- Mounts a servo motor, shaft down, and supports the shaft's end against belt pull.
- Datum: centre of the motor's face, z up, x along the carrier's slot.
- Motor: 40 × 40, pilot Ø30 × 2.5, two M4 on Ø46 at 45 and 225°. The shaft is 35 long and may bear 68 N at 20 mm.
- A belt pulls 110 N at z = −23. Its pulley has Ø21 flanges; the driven one, Ø57, is 48 mm away, at 5°.
- Bearing 8 × 16 × 5 on the shaft's last 5 mm.
- Carrier plate: top at z = −8, 4 thick, with a slot 30.3 wide along x. A 4 mm nut plate lies under it. The plate's rear edge is at x = −21.6.
- The motor slides along x to tighten the belt.
- Floor at z = −36. Belt changes leave the motor in place.
- 1,200 a year.

110 N is more than the shaft may bear alone, so the bearing at its end must be held truly in line with the motor. I mill the bracket from one block of 6061 and bore the pilot's recess and the Ø16 seat in one set-up.

- An 8 mm flange lies on the plate. A Ø29.9 collar guides it in the slot.
- Below the collar only one post remains, 18 wide and about 4 thick, on the side toward the driven pulley. It stands inside the belt's loop, so a belt slips over the Ø21 foot.
- An estimated 65 N at the bearing bends the post with 65 × 16.5 = 1,070 N mm. A flat 18 × 3.95 section would see 23 N/mm².
- The Ø22 bore clears the pulley's flanges.
- A lug at the rear takes an M4 screw, which bears on the plate's edge and draws the motor back.
- The foot ends at z = −35, 1 mm above the floor. A belt is 2.4 mm thick and can't pass there, so for a belt change the carrier plate is lifted out first; the motor keeps its place on it.

CAD program (FreeCAD, mm):

```python
"""Roll bracket. From the motor's face. The pilot's recess and the bearing's seat are bored in one set-up."""

import math
import FreeCAD as App
import Part
from FreeCAD import Vector


def polar(radius, angle, centre=(0, 0)):
    return centre[0] + radius * math.cos(math.radians(angle)), centre[1] + radius * math.sin(math.radians(angle))


def ring(pcd, angles, centre=(0, 0)):
    return [polar(pcd / 2, angle, centre) for angle in angles]


CLEAR = {3: 3.4, 4: 4.5, 5: 5.5, 6: 6.6, 8: 9}
LEAD_IN = 0.5
MOTOR_PLATE = 4
MOTOR_100 = dict(square=40, flange=5, body=48, length=66, pilot=30, pilot_h=2.5, pcd=46, screw=4, angles=(135, 315),
                 shaft=8, shaft_l=35, key=3, key_l=25, key_at=21.5, key_in=1.8, key_out=1.4, end_screw=3, core=18, journal=0, brake=0)
BEARING_PLAY = 0.01
ROLL_MOTOR_100 = dict(MOTOR_100, key_l=16, key_at=19, journal=5, brake=27)  # the short key leaves the shaft's end whole; a bearing slides onto this journal (f6)
SHORT_BELT_ANGLE = 185
HUB_CLEARANCE = 22
ROLL_PLATE_Z = 30
ROLL_SCREW_ANGLES = [-angle for angle in MOTOR_100["angles"]]
ROLL_FLANGE_T, ROLL_COLLAR_D, ROLL_POST_W, ROLL_POST_BLEND, ROLL_FOOT_D = 8, 29.9, 18, 5.5, 21
ROLL_LUG_X, ROLL_LUG, ROLL_TENSION_Z = -29, (6, 9), ROLL_PLATE_Z + 1.5  # the tension screw in this lug bears on the plate's back edge
OUTBOARD_BEARING = dict(bore=8, outside=16, width=5, shoulder=10.6)
ROLL_MOTOR_Z = ROLL_PLATE_Z + MOTOR_PLATE + ROLL_FLANGE_T
OUTBOARD_Z = ROLL_MOTOR_Z - ROLL_MOTOR_100["shaft_l"]


def rounds(spots, d, start, end):
    return [Part.makeCylinder(d / 2, abs(end - start), Vector(x, y, min(start, end))) for x, y in spots]


def lead_in(spot, d, face, way):
    """Chamfers the mouth of a bore that runs from a face, upward (1) or downward (-1)."""
    return Part.makeCone(d / 2 + LEAD_IN, d / 2, LEAD_IN, Vector(*spot, face), Vector(0, 0, way))


def roll_flange_plan():
    half, corner, tail = MOTOR_100["square"] / 2, 2.5, ROLL_LUG_X - ROLL_LUG[0] / 2
    side = [(half, half - corner), (half - corner, half), (-half, half), (tail, ROLL_LUG[1] / 2)]
    points = [Vector(x, y, 0) for x, y in side + [(x, -y) for x, y in side[::-1]]]
    return Part.Face(Part.makePolygon(points + points[:1]))


def roll_foot_plan():
    """The foot round the bearing, and toward the driven pulley the post, which is all that the pulley's bore leaves standing."""
    half, radius, blend = ROLL_POST_W / 2, ROLL_FOOT_D / 2, ROLL_POST_BLEND
    x, y = math.sqrt((radius + blend) ** 2 - (half + blend) ** 2), half + blend  # the blend's centre
    angle = math.degrees(math.atan2(y, x))
    touch_x, touch_y = polar(radius, angle)
    mid_x, mid_y = polar(blend, (angle + 180 + 270) / 2, (x, y))
    post = Part.makePolygon([Vector(x, half, 0), Vector(ROLL_COLLAR_D, half, 0),
                             Vector(ROLL_COLLAR_D, -half, 0), Vector(x, -half, 0)])
    arcs = [
        Part.Arc(Vector(x, -half, 0), Vector(mid_x, -mid_y, 0), Vector(touch_x, -touch_y, 0)),
        Part.Arc(Vector(touch_x, -touch_y, 0), Vector(-radius, 0, 0), Vector(touch_x, touch_y, 0)),
        Part.Arc(Vector(touch_x, touch_y, 0), Vector(mid_x, mid_y, 0), Vector(x, half, 0)),
    ]
    plan = Part.Face(Part.Wire(post.Edges + [arc.toShape() for arc in arcs]))
    return plan.rotated(Vector(0, 0, 0), Vector(0, 0, 1), SHORT_BELT_ANGLE - 180)


collar, end = -ROLL_FLANGE_T - 2 * MOTOR_PLATE, OUTBOARD_Z - ROLL_MOTOR_Z
foot, seat = end + OUTBOARD_BEARING["width"], OUTBOARD_BEARING["outside"] + BEARING_PLAY

flange = roll_flange_plan().extrude(Vector(0, 0, -ROLL_FLANGE_T))
lug = Part.makeBox(ROLL_LUG[0], ROLL_LUG[1], -collar,
                   Vector(ROLL_LUG_X - ROLL_LUG[0] / 2, -ROLL_LUG[1] / 2, collar))

# The collar and the post share one round outside
square = MOTOR_100["square"]
column = Part.makeBox(square, square, -collar, Vector(-square / 2, -square / 2, collar))
column = column.fuse(roll_foot_plan().extrude(Vector(0, 0, end)))
column = column.common(rounds([(0, 0)], ROLL_COLLAR_D, end, 0)[0])

bracket = flange.multiFuse([lug, column]).removeSplitter()

cuts = rounds([(0, 0)], HUB_CLEARANCE, foot, 0)
cuts += rounds([(0, 0)], MOTOR_100["pilot"], -MOTOR_100["pilot_h"] - 0.5, 0)
cuts.append(lead_in((0, 0), MOTOR_100["pilot"], 0, -1))
cuts += rounds([(0, 0)], seat, end, foot)
cuts.append(lead_in((0, 0), seat, foot, -1))
cuts += rounds(ring(MOTOR_100["pcd"], ROLL_SCREW_ANGLES), CLEAR[4], -ROLL_FLANGE_T, 0)
cuts.append(Part.makeCylinder(4 / 2, ROLL_LUG[0],
                              Vector(ROLL_LUG_X - ROLL_LUG[0] / 2, 0, ROLL_TENSION_Z - ROLL_MOTOR_Z), Vector(1, 0, 0)))
for tool in cuts:
    bracket = bracket.cut(tool)

result = bracket.removeSplitter()
Part.show(result)
```
